I need the rear right corner post of a potting machine's table frame, 60 a year. Measure from its foot, its right face and its rear face. It stands on a 10 mm corner plate and carries the corner of two 60 mm square top rails, whose underside is 590 mm above the foot. Two 60 mm square sills meet its front and left faces over the lowest 60 mm, flush with the outside.

Two things hang on it. A cable tray takes one M4 screw in the right face, 466 mm up and 15 mm from the rear. A magnet catch takes two M4 screws in the front face, 390 mm up, 30 and 44 mm from the right face. Both ends are closed once the frame is together, so nobody can hold a nut inside. On an uneven floor the post may carry 3 kN. It stands in a dry workshop.

Strength hardly matters here. A 60 mm square tube matches the rails and sills, and with a 4 mm wall it has about 870 mm² of steel, so 3 kN gives some 3.5 MPa.

The three screws set the wall. With no way to reach a nut, they must hold in the tube itself, and 4 mm gives an M4 thread nearly six turns. A 1.5 mm wall would carry the load but give only two.

The post is mild steel tube sawn square to 590 mm, with no end work, since the plate and the rails close it. The three holes are drilled and tapped after the frame is welded, so that welding can't shift them against the tray and the catch. The powder coat follows, with the three threads plugged so that it can't clog them.

CAD program (FreeCAD, mm):

```python
"""Rear tray post. It lies along x about its middle, with its foot at x = -295; +y is its front and +z its right."""

import FreeCAD as App
import Part
from FreeCAD import Vector

DOWN = Vector(0, 0, -1)
FRAME_LOW, FRAME_TOP = 100, 750
TUBE, TUBE_R = 60, 5
END_WALL = 4
POST = FRAME_TOP - TUBE - FRAME_LOW
CATCH_IN = (30, 44)
LOW_CATCH_Z = 490
Y_TRAY_SCREW_Z = 566


def tapped(at, along, size, depth):
    return Part.makeCylinder(size / 2, depth, Vector(*at), along)


def rounded_bar(length, side, radius):
    """A square bar along x about the origin, with its long edges rounded."""
    bar = Part.makeBox(length, side, side, Vector(-length / 2, -side / 2, -side / 2))
    long_edges = [e for e in bar.Edges if e.BoundBox.XLength > length / 2]
    return bar.makeFillet(radius, long_edges)


def tube_corner(wall):
    return max(TUBE_R, wall + 2)


TRAY_SCREW_OFF = 15
REAR_POST_HOLES = [tapped((Y_TRAY_SCREW_Z - FRAME_LOW - POST / 2, -TRAY_SCREW_OFF, TUBE / 2), DOWN, 4, END_WALL)]
REAR_POST_HOLES += [tapped((LOW_CATCH_Z - FRAME_LOW - POST / 2, TUBE / 2, TUBE / 2 - u), Vector(0, -1, 0), 4, END_WALL) for u in CATCH_IN]
length = POST
side = TUBE
wall = END_WALL
holes = REAR_POST_HOLES

outer = rounded_bar(length, side, tube_corner(wall))
inner = rounded_bar(length, side - 2 * wall, tube_corner(wall) - wall)
part = outer.cut(inner)
for hole in holes:
    part = part.cut(hole)

result = part
Part.show(result)
```
